Two spray lances hang under a drone's arm on this bracket. Datum: the flat seat under the arm, midway between its screws; x along the arm, z up (mm).

- Seat: two M4 screws at x ±16, driven from below.
- Lance swivels: one at x −90 and one at x 90, each bearing upward on a flat at z −186. An M8 stud, 11 long, passes through and takes a 4 mm nut on top.
- Hose tee: fixed by one M4 screw, across the arm, at x 0, z −114.
- A branch may pull on either nozzle with 20 N in any direction. The nozzle is up to 310 below the seat and 100 out from its swivel.
- Crop chemicals, sun, 0 to 40 °C.
- Keep it light: it hangs far out on the arm.
- 40,000 a year.

The bracket must be light, resist chemicals and come in tens of thousands, so it is moulded in PA6-GF30. A Y lying flat in the mould needs no slides. Only the holes in its pads run across the mould's pull, and they are drilled afterwards.

The section is an H, 18 mm deep, with a 3 mm web and flanges of about the same thickness, so it cools evenly. The web also gives the hose tee a flat seat.

The worst pull is across the Y. Bending at the top is 20 × 0.31 = 6.2 N m on 306 mm³, or 20 MPa. The nozzle can be 190 mm to the side, so the stem is also twisted by 3.8 N m, about 29 MPa in the web. The seat also keeps the flanges, 17.2 mm apart, from warping, and that bends them over the top 37 mm or so: 3.8 N m / 17.2 mm × 37 mm = 8.2 N m on 149 mm³, or 55 MPa at their edges. With the 20 MPa of bending that makes about 75 MPa at the top, and moist PA6-GF30 breaks at about 100 MPa. An H is weak in twist, and this is the point to test. Sharp inner corners where the stem meets its pad would at least double the 75 MPa, to 150 MPa, and the nylon could crack there under such a pull. So the corners where the stem and the branches meet their pads have a radius of 1.5 mm, half the flanges' thickness, both outside the flanges and in the pockets. It clears the screws' 7.6 mm heads by 0.7 mm. The stress still rises by about half in these corners, to a local peak near 110 MPa that the nylon must ease by yielding, so the test must load them fully. A closed box would be stiffer but could not be moulded in one piece this way.

The pads are 6 mm thick. With the 4 mm nut that uses 10 of the stud's 11 mm.

CAD program (FreeCAD, mm):

```python
"""Spray fork. A Y of H section, drawn flat: x runs along the arm, y is up, and the seat lies at y -26.4."""

import math
import FreeCAD as App
import Part
from FreeCAD import Vector

BOTH = (1, -1)
POD_WALL = 1.6
POD_FLOOR = -28
KEEL_Z = POD_FLOOR + POD_WALL
FORK_HUB_Z = -166
FORK_HALF = 90
FORK_PAD_Z = -212
FORK_PAD_T = 6
FORK_WIDE = 18
FORK_WEB = 3
FORK_BOLT = 16
FORK_ROUND = 1.5  # where stem and branches meet their pads: sharp corners would crack
VALVE_Z = -140


def slope(degrees):
    return math.tan(math.radians(degrees))


def outline(corners, z=0.0, inset=0.0):
    """A wire from anticlockwise corners (x, y, radius), drawn in by inset: one figure, or one for the side after each corner."""
    count = len(corners)
    insets = inset if isinstance(inset, list) else [inset] * count
    ways = [(Vector(*b[:2]) - Vector(*a[:2])).normalize() for a, b in zip(corners, corners[1:] + corners[:1])]
    turns = []
    for k, (x, y, radius) in enumerate(corners):
        a, b = ways[k - 1], ways[k]
        sine = a.cross(b).z
        tip = Vector(x, y, z) + (b * insets[k - 1] - a * insets[k]) / sine
        half = abs(math.atan2(sine, a.dot(b))) / 2
        radius = radius and max(radius - math.copysign(1, sine) * min(insets[k - 1], insets[k]), 0.4)
        if radius:
            reach = radius * math.tan(half)
            middle = tip + (b - a).normalize() * (radius / math.cos(half) - radius)
            turns.append((tip - a * reach, middle, tip + b * reach))
        else:
            turns.append((tip,))
    edges = []
    for turn, following in zip(turns, turns[1:] + turns[:1]):
        if len(turn) == 3:
            edges.append(Part.Arc(*turn).toShape())
        edges.append(Part.makeLine(turn[-1], following[0]))
    return Part.Wire(edges)


def drafted(corners, z0, z1, draft, inset=0.0):
    """The two sections of a body that narrows from z0 to z1."""
    return [outline(corners, z0, inset), outline(corners, z1, inset + abs(z1 - z0) * slope(draft))]


# The drills run 1 mm clear of the pads at both ends
FORK_HOLES = [*[Part.makeCylinder(4.5 / 2, FORK_PAD_T + 2, Vector(s * FORK_BOLT, KEEL_Z + 1, 0), Vector(0, -1, 0)) for s in BOTH],
              *[Part.makeCylinder(8.2 / 2, FORK_PAD_T + 2, Vector(s * FORK_HALF, FORK_PAD_Z - 1, 0), Vector(0, 1, 0)) for s in BOTH]]
drilled = True

knee, top, under = FORK_HALF - 13, FORK_PAD_Z + FORK_PAD_T, KEEL_Z - FORK_PAD_T
hollow = FORK_ROUND + 3  # the pockets are drawn in by a flange, which leaves FORK_ROUND in their corners
side = [(knee - 14, FORK_PAD_Z + 1, hollow), (knee, FORK_PAD_Z + 1, hollow), (knee, top + 11, 5), (10, FORK_HUB_Z + 6, 10), (10, KEEL_Z - 1, hollow)]
plan = [(0, FORK_HUB_Z - 11, 14), *side, *[(-x, y, r) for x, y, r in reversed(side)]]

# The outside, pads and all
heel = knee - 16  # the inner end of a branch's pad, and the height at which the branch meets it
heel_y = FORK_HUB_Z - 11 + (FORK_PAD_Z - FORK_HUB_Z + 12) * heel / (knee - 14)
rim = [(heel, heel_y, FORK_ROUND), (heel, FORK_PAD_Z, 0), (FORK_HALF + 10, FORK_PAD_Z, 0), (FORK_HALF + 10, top, 0), (knee, top, FORK_ROUND), *side[2:4],
       (10, under, FORK_ROUND), (FORK_BOLT + 7, under, 0), (FORK_BOLT + 7, KEEL_Z, 0)]
body = [plan[0], *rim, *[(-x, y, r) for x, y, r in reversed(rim)]]
lean = [0.2, 2, 0.09, 2, 0.09, 0.2, 0.2, 0.2, 0.09, 2]  # draft: how far the side after each corner is drawn in
lean += [0.09, *reversed(lean)]

fork = Part.makeLoft([outline(body, -FORK_WIDE / 2, lean), outline(body), outline(body, FORK_WIDE / 2, lean)], True, True)
for s in BOTH:
    fork = fork.cut(Part.makeLoft(drafted(plan, s * FORK_WIDE / 2, s * FORK_WEB / 2, 1.5, 2.8), True, True))
fork = fork.cut(Part.makeCylinder(2.25, FORK_WIDE, Vector(0, VALVE_Z, -FORK_WIDE / 2)))
if drilled:
    fork = fork.cut(FORK_HOLES)

result = fork
Part.show(result)
```
